Two rails carry a 20 kg vacuum pump on a laboratory bench, one under each side of its bracket.

Datum: midpoint between the rail's two feet, in mm.
- Bracket: flat underside, 32 above the bench. M6 bolts come up from below at −33.5 and +28.5, each through a steel spacer 12 across and 18 long.
- Feet: rubber, 25 across and 12 high, at ±120, each on an M5 screw with a lock nut above.
- Ends: closed by soft push-in plugs for a 36 x 16 mouth. Their faces lean 30° from upright, top set back, and they reach 10 inside at mid-height.
- Motor and tank overhang the rail, so nothing may rise above the bracket's underside.
- Room: 30 outward from the bolt line; 258 toward the motor's end and 204 toward the tank's.
- Quantity: 6,000 a year.

Between 12 mm feet and a bracket 32 mm up there is room for a section 20 mm high. Stock steel tube of 40 x 20 x 2 mm fills it and gives the plugs their 36 x 16 mm mouth, so the rail only needs sawing, drilling and paint.

Each foot carries about 49 N. Over the 91.5 mm to the nearest bolt that bends the tube with 4.5 Nm, and even at the bolt's holes the nominal stress stays under 5 MPa.

A bolt pulling on both walls would squash the tube. The lower wall therefore has 14 mm holes that let the 12 mm spacers through to the upper wall, which has 6.6 mm holes and is the only one clamped.

The feet need just a 5.5 mm hole in the lower wall, with the nut put in from the open end. At mid-height the rail is 270 mm long. That puts each end 15 mm beyond its foot's screw, enough for the nut and the plug's 10 mm.

CAD program (FreeCAD, mm):

```python
"""Rail.

The origin is midway between the feet, at the tube's mid-height, 22 above the bench; x runs toward the tank.
BOLTS_X and RAIL_X, the midpoint between the feet, are measured from the bracket's face on the tank's side.
"""

import math
import FreeCAD as App
import Part
from FreeCAD import Vector

CLEAR = {3: 3.4, 4: 4.5, 5: 5.5, 6: 6.6}
RAIL_W, RAIL_H, RAIL_WALL, RAIL_R, RAIL_L, MITRE = 40, 20, 2, 3, 270, 30
RAIL_X = -37
FOOT_X = 120
BOLTS_X = (-70.5, -8.5)
BOLT_WAY = 14


def rounded_bar(w, h, r):
    bar = Part.makeBox(2 * RAIL_L, w, h, Vector(-RAIL_L, -w / 2, -h / 2))
    return bar.makeFillet(r, [e for e in bar.Edges if e.BoundBox.XLength > RAIL_L])


def bore(x, d, depth):
    return Part.makeCylinder(d / 2, depth, Vector(x, 0, -RAIL_H / 2))


def mitred_block():
    low, high = -RAIL_H, RAIL_H
    x_low = RAIL_L / 2 - low * math.tan(math.radians(MITRE))
    x_high = RAIL_L / 2 - high * math.tan(math.radians(MITRE))
    corners = [(-x_low, low), (x_low, low), (x_high, high), (-x_high, high)]
    points = [Vector(x, -RAIL_W, z) for x, z in corners]
    outline = Part.makePolygon(points + points[:1])
    return Part.Face(outline).extrude(Vector(0, 2 * RAIL_W, 0))


rail = rounded_bar(RAIL_W, RAIL_H, RAIL_R)
rail = rail.cut(rounded_bar(RAIL_W - 2 * RAIL_WALL, RAIL_H - 2 * RAIL_WALL, RAIL_R - RAIL_WALL))
rail = rail.common(mitred_block())
for x in BOLTS_X:
    rail = rail.cut(bore(x - RAIL_X, BOLT_WAY, RAIL_WALL))
    rail = rail.cut(bore(x - RAIL_X, CLEAR[6], RAIL_H))
for x in (-FOOT_X, FOOT_X):
    rail = rail.cut(bore(x, CLEAR[5], RAIL_WALL))

result = rail.removeSplitter()
Part.show(result)
```
